Under each end of a transformer's two base beams goes a plate that stands on the ground, passes the anchor bolt, or takes a transport roller.

- Datum: the anchor bolt's axis. The hole is 14 mm.
- The beam above is a channel 40 mm wide. Its back lies 22 mm inboard of the axis and its flange edges 18 mm outboard. It ends 55 mm beyond the axis.
- The roller's top plate is 108 mm square, with four M8 bolts on an 84 mm square. It must fit with the wheel running lengthwise or crosswise.
- The roller bolts' 16 mm washers and nuts sit on top of the plate and must clear the beam.
- Load: a quarter of 1,100 kg, or 2.7 kN. A roller brings it in through two cheeks, 35 mm either side of its centre.
- Outdoors, on concrete or steel.
- 2,400 needed a year.

Four 9 mm holes on an 84 mm square look the same after a quarter turn, so one pattern takes the roller either way. The plate is 110 mm square, just over the roller's own 108 mm.

Where the square sits under the beam matters. Centred on the channel's back, the outer washers would start 34 mm out and foul the 40 mm flanges. I move the centre 12 mm outward, and the washers then clear the flange edges by 6 mm. This puts the 14 mm anchor hole 10 mm off the plate's centre.

With the wheel set so that one cheek stands inboard of the beam, half the load acts 23 mm from the channel's back. If this plate took it alone, 5 mm of steel would see 1,350 × 23/(110 × 5²/6) = 68 MPa. The roller's own plate shares that.

S235 plate, laser cut with all five holes and 10 mm corners, needs no tooling. It welds to the beam and is painted with it.

The model, in build123d:

```python
"""Sole plate. Under each end of a beam: it takes an anchor bolt, or a roller set lengthwise or crosswise.
The origin is the centre of the plate's underside, with +X outboard; the anchor bolt's axis is at x = 10.
SOLE_OUT and ANCHOR_OUT count from the channel's back."""

from build123d import *

SOLE_W = 110
SOLE_T = 5
SOLE_R = 10
SOLE_OUT = 12
ANCHOR_D = 14
ANCHOR_OUT = 22
ROLLER_BOLTS = 84
ROLLER_HOLE = 9

with BuildPart() as piece:
    with BuildSketch():
        RectangleRounded(SOLE_W, SOLE_W, SOLE_R)
        with Locations((ANCHOR_OUT - SOLE_OUT, 0)):
            Circle(ANCHOR_D / 2, mode=Mode.SUBTRACT)
        with GridLocations(ROLLER_BOLTS, ROLLER_BOLTS, 2, 2):
            Circle(ROLLER_HOLE / 2, mode=Mode.SUBTRACT)
    extrude(amount=SOLE_T)

result = piece.part
```
